This is the fixed core of a drone's outer-rotor motor. It holds the bearings inside and the stator outside, and stands on the motor housing.

Heights are from the housing's top face:

- Housing: roof 2 mm thick, with four 3.4 mm holes on a 26 mm circle for M3 screws from below.
- Bearings: two of 8 x 19 x 6, one from 0 to 6, the other from 20 to 26, with a loose spacer between their outer rings. They go in from below.
- The rotor lifts with up to 115 N, which reaches the part upward through the outer rings.
- Stator: 32 mm bore, 18 high, from 5 to 23. It reacts with 3 N m and must lose its heat into the housing.
- Room: windings leave 39.4 mm diameter below the stator; the rotor's underside is at 29.5.
- Open to dust and spray.

Needed: 3,000 a year.

Both bearings must share one axis with the stator, and heat has to flow down. That suits a single piece of 6061 turned from bar.

The 19 mm bore runs from the foot to a lip at 26, so one tool bores both seats in line. The lip is 2 thick with a 16 mm hole. It stops the upper outer ring and takes the 115 N of lift.

Outside, a 32 mm cylinder carries the stator, which is bonded on: 3 N m over its 1,810 mm2 is only 0.1 MPa. The foot, 38 across and 5 high, gives the stator a shoulder, clears the windings and spreads heat into the housing. Above the stator the body tapers to 24 mm at its top, 28 high, 1.5 under the rotor.

Four M3 holes, 9 deep, come up from the foot. They leave 2 mm to the bearing bore and 1.5 to the outside.

The model, in CadQuery:

```python
"""Stator carrier."""

import cadquery as cq

CARRIER_D, CARRIER_FOOT_D, CARRIER_FOOT_H, CARRIER_H, CARRIER_LIP_D, CARRIER_LIP_H, CARRIER_PCD = 32, 38, 5, 28, 16, 2, 26
BEARING_D = 19
STATOR_H = 18

seat, lip = BEARING_D / 2, CARRIER_H - CARRIER_LIP_H

# A profile of (radius, z), to revolve about z.
body = (
    cq.Workplane("XZ")
    .polyline([
        (seat + 0.4, 0),
        (CARRIER_FOOT_D / 2, 0),
        (CARRIER_FOOT_D / 2, CARRIER_FOOT_H),
        (CARRIER_D / 2, CARRIER_FOOT_H),
        (CARRIER_D / 2, CARRIER_FOOT_H + STATOR_H),
        (CARRIER_D / 2 - 4, CARRIER_H),
        (CARRIER_LIP_D / 2, CARRIER_H),
        (CARRIER_LIP_D / 2, lip),
        (seat, lip),
        (seat, 0.4),
    ])
    .close()
    .revolve(360, (0, 0, 0), (0, 1, 0))
)

screw_holes = (
    cq.Workplane("XY")
    .polarArray(CARRIER_PCD / 2, 45, 360, 4)
    .circle(1.5)
    .extrude(9)
)

result = body.cut(screw_holes)
```
